- Two equal halves hold a 12 mm steel oil tube on the deck of an underwater cart.
- Datum: the tube's axis.
- The lower half stands on a flat pad 13 mm below the axis. Two M6 cap screws, 20 mm apart across the tube, go down through both halves into the deck.
- The screw heads, 10 mm across and 6 mm high, mustn't stand out where hoses rub.
- The tube carries up to 140 bar and is tugged by a hose. It must be gripped firmly without scoring its paint.
- Sea water, sunlight on deck. 60 a year.

Sixty a year would never pay for a mould, but this is a standard clamp that its makers mould by the thousand. So it is bought in polypropylene, which doesn't corrode and is soft enough to spare the tube's paint. Plain polypropylene turns brittle in sunlight, so the order must ask for a UV-stabilised grade, such as black.

One half serves above and below. It is 37 mm long, 30 mm wide and 12.8 mm high, with half of a 12 mm bore. Its joint face stops 0.2 mm short of the axis, so 0.4 mm stays open between the halves and the screws squeeze the tube, not plastic on plastic.

The screws pass close to the tube, with only 0.7 mm of wall between hole and bore, which keeps the clamp short. Counterbores 11 mm wide and 6 mm deep sink the heads flush. The outer face is hollowed by 3 mm round a middle rib and two screw bosses, which saves plastic and thins the thick places for moulding. The walls still aren't even: 4 mm is left over the bore and 9.8 mm beside it.

The model, in CadQuery:

```python
"""Tube clamp half."""

import cadquery as cq

CLAMP_W = 30
TUBE_D = 12
CLEAR = {6: 6.6, 8: 9, 10: 11, 12: 13}
CLAMP_SINK = 6

bore, length, pitch, height, gap = TUBE_D, 37, 20, 13, 0.2

half = (
    cq.Workplane("XY", origin=(0, 0, gap))
    .box(length, CLAMP_W, height - gap, centered=(True, True, False))
    .edges("|Z")
    .fillet(4)
    .cut(cq.Workplane("XZ").circle(bore / 2).extrude(CLAMP_W / 2, both=True))
)

floor = cq.Workplane("XY", origin=(0, 0, height - 3))
rib = floor.rect(length, 3).extrude(3)
bosses = floor.rarray(pitch, 1, 2, 1).circle(7.5).extrude(3)
pocket = (
    floor.box(length - 5, CLAMP_W - 5, 3, centered=(True, True, False))
    .edges("|Z")
    .fillet(2)
    .cut(rib)
    .cut(bosses)
)

result = (
    half.cut(pocket)
    .faces(">Z")
    .workplane(origin=(0, 0, height))
    .rarray(pitch, 1, 2, 1)
    .cboreHole(CLEAR[6], 11, CLAMP_SINK)
)
```
